- Front disc of a closed fan wheel. It covers the blades and guides air in from a fixed inlet plate.
- Datum: fan axis; Z = 0 on the plate's upper face. The plate is 1.8 mm thick and has a hole 26.9 mm across.
- Nine blades of PBT-GF30 above, swept back 45°, 1.1 mm thick at their edges, which end at Z 2.1. They run from radius 13.3 to 34.7 mm. The joint must be permanent and well centred.
- A fixed ring round the wheel: 73.3 mm inside diameter, up to Z 2.8.
- 19,000 rpm, clockwise seen from above, 2.5 kPa across the inlet gap, damp air. Little air may leak back. In use the wheel moves 3 l/s, leak included, and takes 22 W of its motor's 50 W.
- The finished wheel is balanced to G 6.3 on its motor, by nicks in this disc's rim.
- 50,000 a year.

The leak back to the inlet decides the shape. A short tube, 26 mm outside, reaches 1.5 mm down into the plate's hole and runs there with a gap of 0.45 mm. The leak has about 37 mm² against 437 mm² of open inlet, but it runs much faster than the air that comes in. With a flow coefficient of 0.6, 2.5 kPa drives 0.6 × 37 mm² × 65 m/s through the gap, about 1.4 l/s. That is nearly half of the 3 l/s that the wheel moves, so the leak is not little. The part as drawn misses that need, even though the motor's 22 W include the leak. A narrower gap between hard parts would bring the tube nearer to rubbing, so a soft seal must be added: a ring of closed-cell foam, 26 mm inside and 0.8 mm thick, glued onto the plate round the tube. It stays 0.4 mm clear of the disc, and the tube wears it to its own running gap. A gap of 0.1 mm has about 8 mm² and passes 0.6 × 8 mm² × 65 m/s, about 0.3 l/s, beside the 1.6 l/s that the wheel now draws through the inlet. A trial must still show that the ring wears free without braking the wheel, and how wide the gap becomes.

The disc is 70 mm across and 1.3 mm thick. It covers the blade tips and stays 1.65 mm clear of the fixed ring. Its underside runs 1.2 mm above the plate. The inner edge is bevelled where the air turns outward. The nicks that balance the wheel are cut into the rim after assembly, and the program leaves them out.

Nine curved grooves, 0.4 mm deep and 0.04 mm wider than the blades on each side, centre the disc for ultrasonic welding. PBT-GF30 is chosen because the blades are of it, and like plastics weld.

Everything faces up or down, so a plain two-part mould makes it.

The part in FreeCAD (millimetres):

```python
"""Impeller shroud. The plate's upper face, Z = 0 in the brief, lies at z = 45.8 here."""

import FreeCAD as App
import Part
from FreeCAD import Vector

RIB = 1.2
COVER_Z = 44
EYE_D = 26
IMPELLER_D = 70
BLADES = 9
BLADE_T = 1.1
BLADE_SWEEP = 45
SHROUD_Z = 47
SHROUD_T = 1.3
BLADE_Z = 47.9

AXIS = Vector(0, 0, 1)


def lathed(points):
    """A solid of revolution about Z from its section, as (radius, height)."""
    corners = [Vector(r, 0, z) for r, z in points]
    return Part.Face(Part.makePolygon(corners + corners[:1])).revolve(Vector(0, 0, 0), AXIS, 360)


def blade(grow):
    """One backward-curved blade, seen from above; the fan turns clockwise."""
    inner, outer = EYE_D / 2 + 0.8, IMPELLER_D / 2 - 0.9
    line = Part.Arc(*[App.Rotation(AXIS, BLADE_SWEEP * g).multVec(Vector(inner + f * (outer - inner), 0, 0)) for f, g in ((0, 0), (0.5, 0.58), (1, 1))]).toShape()
    half = BLADE_T / 2 + grow
    first, last = line.FirstParameter, line.LastParameter
    left, right = [], []
    for u in (first, (first + last) / 2, last):
        point = line.valueAt(u)
        across = AXIS.cross(line.tangentAt(u)) * half
        left.append(point + across)
        right.append(point - across)
    start = line.valueAt(first) - line.tangentAt(first) * half
    end = line.valueAt(last) + line.tangentAt(last) * half
    return Part.Face(Part.Wire([
        Part.Arc(right[0], right[1], right[2]).toShape(),
        Part.Arc(right[2], end, left[2]).toShape(),
        Part.Arc(left[2], left[1], left[0]).toShape(),
        Part.Arc(left[0], start, right[0]).toShape(),
    ]))


top, eye = SHROUD_Z + SHROUD_T, EYE_D / 2
shroud = lathed([(eye - RIB, COVER_Z + 0.3), (eye, COVER_Z + 0.3), (eye + 0.05, SHROUD_Z), (IMPELLER_D / 2, SHROUD_Z), (IMPELLER_D / 2, top), (eye - 0.3, top), (eye - RIB + 0.05, top - 0.9)])

# grooves locate the blades for ultrasonic welding; the energy directors have melted
groove = blade(0.04).translated(Vector(0, 0, BLADE_Z)).extrude(Vector(0, 0, 1))
shroud = shroud.cut([groove.rotated(Vector(0, 0, 0), AXIS, i * 360 / BLADES) for i in range(BLADES)])

result = shroud
Part.show(result)
```
